A wafer dryer's round door plug enters a steel bowl. This ring closes the gap between them during a run.

- It seals against the bowl's 380 mm bore without pushing the door open.
- It sits between two 372 mm discs whose faces are 14 mm apart. A carrier ring between them is 355 mm outside.
- Each side of the carrier has a recess to hold the ring, from 340.8 to 350 mm in diameter and 2.4 mm deep. Outside the recess, a 1.5 mm gap leads to the carrier's rim.
- Nitrogen at 1.4 bar enters through the carrier's rim.
- Without pressure the ring draws back inside the discs' 372 mm, so that the door swings free.
- It meets deionized water, nitrogen at up to 80 °C and a weekly wipe with alcohol.
- 120 are needed a year. There is money for one simple mould.

The door must seal without an axial push, so the ring is a hollow tyre, open inward, whose crown the gas lifts outward. It rests at 371 mm, inside the discs' rims, and rises 4.5 mm to the bore.

A straight side wall, about 10.5 mm from bead to crown, would have to stretch by 4.5 / 10.5 = 43%. Each wall therefore has a fold 2.5 mm deep that opens first. The rubber draws the crown back when the gas is let out.

Walls and crown are 1.5 mm thick, which fits the gap beside the carrier. Two 3 mm square beads are squeezed to 2.4 mm, a fifth, and keep the gas in. Their inside diameter of 344 mm has to stretch only 3% to pass over the carrier.

EPDM stands hot water and alcohol. The ring is compression-moulded in one piece, so no joint crosses the sealing band, and is stripped off its core. The mould parts at the shoulder, clear of that band.

The part in build123d (millimetres):

```python
"""Door seal. One moulding, open inward like a tyre, its beads drawn unsqueezed. Gas opens the folds and lifts the crown to the bowl, and the rubber draws it back."""

from build123d import *

SEAL_D = 371
SEAL_W = 14
SEAL_WALL = 1.5
SEAL_SHOULDER_R = 2
SEAL_FOLD = (361, 1.5, 2.5)
SEAL_BEAD_D = 350
SEAL_BEAD = 3
EDGE_BREAK = 0.5


def outline(points, radius=0, plane=Plane.XY):
    with BuildSketch(plane) as sketch:
        area = sum(a[0] * b[1] - b[0] * a[1] for a, b in zip(points, points[1:] + points[:1]))
        Polygon(*(points if area > 0 else points[::-1]), align=None)
        if radius:
            fillet(sketch.vertices(), radius)
    return sketch.sketch


def corners(x0, x1, y0, y1):
    return [(x0, y0), (x1, y0), (x1, y1), (x0, y1)]


def centred(width, height, x=0, y=0):
    return corners(x - width / 2, x + width / 2, y - height / 2, y + height / 2)


def seal_profile(inset):
    """The section of the door seal's crown and walls, so far inside its outer face; each wall has a fold."""
    diameter, width, depth = SEAL_FOLD
    with BuildSketch(Plane.XZ) as section:
        Polygon(*corners((SEAL_BEAD_D - SEAL_BEAD) / 2, SEAL_D / 2 - inset, inset - SEAL_W, -inset), align=None)
        fillet(section.vertices().group_by(Axis.X)[-1], SEAL_SHOULDER_R - inset)
        with Locations((diameter / 2, 0), (diameter / 2, -SEAL_W)):
            RectangleRounded(width + 2 * inset, 2 * (depth + inset), width / 3 + inset, mode=Mode.SUBTRACT)
    return section.sketch


with BuildPart() as seal:
    revolve(seal_profile(0))
    revolve(seal_profile(SEAL_WALL), mode=Mode.SUBTRACT)
    for depth in (SEAL_BEAD / 2, SEAL_W - SEAL_BEAD / 2):
        revolve(outline(centred(SEAL_BEAD, SEAL_BEAD, (SEAL_BEAD_D - SEAL_BEAD) / 2, -depth), EDGE_BREAK, Plane.XZ))

result = seal.part
```
